A truck's drive unit hangs under a horizontal deck plate, which is welded at one edge to an upright flange. Two stiffeners are wanted on top of the deck, 140 mm either side of the middle. Measure from the corner between deck top and flange face.

- The deck is 20 mm thick and 310 mm wide near the flange. The flange rises 168 mm above it.
- The wheel pushes up with 10 kN, 245 mm out from the flange. Braking adds 6 kN fore and aft at the floor, 377 mm below the deck's top.
- On one side a gearmotor's foot begins 189 mm out, in line with the stiffener. One shape should serve both sides.
- Everything is welded and coated together. Plates up to 300 mm can be deburred in the tumbler.
- 800 a year, indoor use.

At the flange the two loads add up to 4.7 kN·m. The 20 mm deck alone would see about 227 MPa there, right at its weld. A pair of upright ribs takes that over: 12 mm thick and 155 mm high, they would carry the whole moment at 49 MPa without the deck's help.

Outward the moment falls, so the rib may lose height. The outline sweeps down in a 120 mm radius and is about 70 mm high at 60 mm from the flange. From there it tapers to a toe 12 mm high, so the stiffness does not end abruptly on the deck.

The rib is 185 mm long and stops 4 mm before the gearmotor's foot. It is flat, so one laser-cut S355 blank serves left and right, and it is short enough for the tumbler.

The model, in CadQuery:

```python
"""Bracket rib."""

import cadquery as cq


def make_bracket_rib():
    return (
        cq.Workplane("YZ")
        .polyline([(0, 0), (0, 155), (-15, 155), (-60, 55), (-185, 12), (-185, 0)])
        .close()
        .extrude(6, both=True)
        .edges(cq.selectors.NearestToPointSelector((0, -60, 55)))
        .fillet(120)
    )


result = make_bracket_rib()
```
